Two links of a welding robot meet at a round neck that is held by ten sunk radial screws. Something must cover the neck, keep dirt out of the screw heads and come off without tools.

- Neck surface: 145.5 mm diameter. The screw heads lie 0.3 mm below it.
- The neck lies between two shoulders 22 mm apart and 149.5 mm in diameter. On two necks in three, one shoulder turns.
- The cover has to pass over at least one shoulder, and stay put on the neck without adhesive.
- It may stand up to 1 mm above the shoulders, with no sharp edge, as people touch the arm.
- Surroundings: grinding dust, cleaning, occasional weld spatter.
- 900 a year.

An elastic ring needs no fastener: it is stretched over the shoulder and grips the neck. Silicone suits this, as it stretches easily and stands spatter better than most rubbers. It is compression moulded, which gives an endless ring in a simple tool.

The bore is moulded at 143.8 mm, so on the 145.5 neck it stays stretched by 1.2 %. Passing a 149.5 shoulder takes only 4 %. The width is 21.5 mm, which leaves 0.5 between the shoulders, so a turning one needn't rub on it.

The ring is moulded 2.4 mm thick. Once fitted it stands about 0.4 mm above the shoulders, and both outer edges have a 0.4 mm chamfer.

CAD program (build123d, mm):

```python
"""Large band."""

import math
from collections import namedtuple
from types import SimpleNamespace
from build123d import *

LEAD = 0.5  # lead-in chamfer
PITCH = {2.5: 0.45, 3: 0.5, 4: 0.7, 5: 0.8, 6: 1, 8: 1.25, 10: 1.5, 16: 2}
Bearing = namedtuple("Bearing", "number bore d width grams flange", defaults=(0,))
B6810 = Bearing(6810, 50, 65, 7, 52)
B6807 = Bearing(6807, 35, 47, 7, 29)
B6704 = Bearing(6704, 20, 27, 4, 6)
OUTPUT_READER_PLUG = (4.5, 10.25, 5)
Connector = namedtuple("Connector", "series length width height poles pitch hole amps")
XT60 = Connector("XT60", 26, 15.5, 8.1, 2, 7.2, 2.7, 30)
MR60 = Connector("MR60", 26, 20.5, 8.1, 3, 6, 2.7, 30)
SIGNAL_WIRE = 2
WIRE_HEIGHT = 4
Core = namedtuple("Core", "d colour pole")
STOP_A, STOP_B = Core(1.5, "white", -3), Core(1.5, "brown", 3)
LOGIC = Core(1, "blue", -1)
BUS = Core(SIGNAL_WIRE, "green", 0.5)
Loom = namedtuple("Loom", "name wire bend fan turn plug control")
HEAVY = Loom("Large", 3.6, 11, 13, 30, XT60, (STOP_A, LOGIC, BUS, STOP_B))
RunEnd = namedtuple("RunEnd", "loom x y turn")
BAND_WALL, BAND_GAP, BAND_STRETCH = 2, 0.5, 0.85  # a band's radius is moulded so much under its neck's
NECK_GAP = 1
PILOT = 2
SPRING_GAP = 1  # fitted height of the wave spring
RETAINER = 2.5
SHAFT_SEAL = 4
RING_WIDTH = 5
READER = 3.5
READER_GAP = 0.5
PLATE = 4
BOARD = 1.6
BOARD_PILLAR = 12
SIGNAL_ROW = (-14, -5.5, 12.5)


def joint_size(**sizes):
    """One size of joint, with the levels along its axis worked out from the output to the cap.

    mouth, branch, top, seam: from the origin to the output end, the branch's shoulder, the cap's crown and the middle of its seam.
    cap_screws: the angle and length of each. legs, window: height of the brake plate's four legs, and the gap between them.
    rated, average, peak: the gear's rated torque, and its limits for the average and the repeated peak torque. amps: the motor's peak current, rms.
    gear_lead: the chamfer at the mouth of the gear's seat, where that seat is no wider than the output flange that turns in it.
    pocket_lean: the back of the branch's pocket leans so far, which thickens the wall that feeds the gear's ring as the casting freezes.
    """
    j = SimpleNamespace(**sizes)
    j.r = j.d / 2
    j.neck_r, j.neck, j.throat_r = j.r - BAND_WALL, j.band - NECK_GAP, j.spigot / 2 - j.rim
    j.reach = j.mouth + j.band  # to the output flange's seat
    j.z_web = j.z_gear - j.web
    j.z_race = j.z_gear + j.spline_width + 2
    j.z_back = j.z_gear + j.gear_length
    j.z_front = j.z_back - PILOT + RETAINER
    j.z_seal = j.z_front - 2 - SHAFT_SEAL
    j.z_ring = j.z_back + j.front.width + 2
    j.z_stack = j.z_ring + 1 + j.end_turns
    j.z_end = j.z_stack + j.stack + j.end_turns + 1 + PILOT
    j.z_brake = j.z_end + j.end_plate
    j.z_rear = j.z_brake - 2 - SPRING_GAP - j.rear.width
    j.z_plate = j.z_brake + j.legs
    j.z_top = j.z_plate + PLATE
    j.z_tail = j.z_plate - READER - READER_GAP
    j.brake_width = j.z_tail - RING_WIDTH - 1 - j.z_brake
    j.z_board = j.z_top + BOARD_PILLAR
    j.z_tube = j.z_web + 2.5
    j.tube_length = j.z_top + READER + READER_GAP + RING_WIDTH + LEAD - j.z_tube
    j.z_guide = j.z_plate + j.guide.flange
    j.z_nose = j.z_seal - 1.5
    j.z_hub = j.z_nose - j.hub_screw[1] + 2 * j.hub_screw[0]
    j.tail_d, j.flats, j.tip_d = j.rear.bore - 0.5, j.rear.bore - 2, j.rear.bore - 2.5
    j.gear_pilot, j.retainer_d = j.spline_d + 3, j.front.d + 20
    j.pillar_r, j.board_r = (j.cartridge_d + j.stator_d) / 4, j.cartridge_d / 2
    j.drop_r = j.r - j.wall - j.branch_loom.wire / 2 - 2.2  # where the harness runs down beside the drive
    j.tube_bend = j.tube_bore / 2 + 3
    j.ties = [RunEnd(j.tube_loom, -j.tube_bend - 1.5, 0, HEAVY.turn if j.tube_loom is HEAVY else 0),
              RunEnd(j.branch_loom, min(j.drop_r - j.branch_loom.bend - 1.5, j.board_r - 4), j.drop_y, j.branch_loom.turn)]
    j.z_wires = j.z_board + BOARD + WIRE_HEIGHT
    j.rise_y = j.motor_y + 3 * j.phase_wire  # where the motor's wires rise past the flat of plate and driver
    j.notch = 2 * math.ceil(1.5 * j.phase_wire + 0.5)  # for the three side by side
    j.flat_y = math.floor(j.rise_y - 1.5 * j.phase_wire)
    j.signal_x = round(math.sqrt(j.board_r ** 2 - (SIGNAL_ROW[-1] + OUTPUT_READER_PLUG[1] / 2) ** 2) - 2)
    return j


LARGE = joint_size(
    name="Large", d=149.5,  # goes between the jaws of a 150 vise
    mouth=83, branch=83, blend=81, band=22,
    top=98, seam=61, cap_round=33, cap_screw_r=65, cap_recess=6.4, cap_screws={30: 18, 90: 35, 150: 45, 210: 45, 270: 35, 330: 18},
    wall=5, bulkhead=14, pocket=45, pocket_lean=25, spigot=136, rim=10, neck_screws=10, neck_screw=(5, 12), dowel=(4, 8),
    gear_size=32, ratio=121, gear_d=142, gear_lead=0, z_gear=-73, gear_length=46, gear_pcd=132, gear_screw=(5, 45), pitch_d=82,
    spline_d=110, spline_width=20, spline_pcd=100, spline_screw=(5, 20), web=10,
    hub_pcd=41, hub_screw=(4, 16), nose_d=30, nose_seal=4, seal_d=58, shaft_bore=25, front=B6810, rear=B6807, guide=B6704,
    cartridge_d=118, stator_d=102, stator_bore=66, rotor_bore=44, stack=25, end_turns=6, end_plate=5, retainer_screw=(3, 8),
    brake_d=88, brake_pcd=76, brake_screw=(3, 20), ring_d=52, legs=30, window=52, block=(66, 20),
    lead_r=45, phase_wire=2.5, motor_y=49, motor_plug=MR60, tube_d=22, tube_bore=18, drop_y=0, tube_loom=HEAVY, branch_loom=HEAVY,
    watts=800, motor_nm=3.2, brake_nm=3.4, preload=100, rated=178, average=281, peak=450, speed=120, amps=30,
    gear_grams=2940, stator_grams=1050, rotor_grams=330, brake_grams=670)
Cove = namedtuple("Cove", "r z radius")  # a rounded inside corner of a half section


def first_drill(holes):
    """Diameter and full depth of the drill that goes ahead of a tap or reamer."""
    if holes.kind == "tap":
        pitch = holes.pitch or PITCH[holes.d]
        return round(holes.d - pitch, 2), holes.depth + 3 * pitch
    return round(holes.d) - 0.15 if holes.kind == "ream" else holes.d, holes.depth


def drill(*patterns):
    """Cuts hole patterns into the part that is being built."""
    for holes in patterns:
        r, sink = holes.d / 2, holes.sink / 2
        wall = [(sink, 0.5), (sink, 0), (r, r - sink)] if sink else [(r, 0.5)]
        core, deep = first_drill(holes)
        floor = [(core / 2, -holes.depth), (core / 2, -deep), (0, -deep - 0.3 * core)] if holes.blind else [(0, -holes.depth)]
        cutter = turned(list(dict.fromkeys([(0, 0.5), *wall, (r, -holes.depth), *floor])))
        with Locations(*holes.places):
            add(cutter, mode=Mode.SUBTRACT)


def chamfered(corners):
    """A half section (r, z); a third number chamfers that corner."""
    points = []
    for k, (r, z, *size) in enumerate(corners):
        if not any(size):
            points.append((r, z))
            continue
        for other in (corners[k - 1], corners[(k + 1) % len(corners)]):
            share = size[0] / math.dist((r, z), other[:2])
            points.append((r + (other[0] - r) * share, z + (other[1] - z) * share))
    return points


def half_section(corners):
    sharp = [corner[:2] if isinstance(corner, Cove) else corner for corner in corners]
    face = Face(Wire.make_polygon([(r, 0, z) for r, z in chamfered(sharp)]))
    for cove in (corner for corner in corners if isinstance(corner, Cove)):
        face = face.fillet_2d(cove.radius, face.vertices().sort_by_distance((cove.r, 0, cove.z))[:1])
    return face


def turned(corners):
    return Solid.revolve(half_section(corners), 360, Axis.Z)


def lathe_part(corners, *patterns, groove=None):
    with BuildPart() as piece:
        revolve(half_section(corners), Axis.Z)
        if groove:
            revolve(half_section(groove), Axis.Z, mode=Mode.SUBTRACT)
        drill(*patterns)
    return piece.part


def band_section(j):
    """As moulded: stretched on, it stands as far above the housing as it lies under it here."""
    inner, outer, width = j.neck_r - BAND_STRETCH, j.r - BAND_STRETCH / 2, j.band - BAND_GAP
    return [(inner, 0), (outer, 0, 0.4), (outer, width, 0.4), (inner, width)]


j = LARGE

result = lathe_part(band_section(j))
```
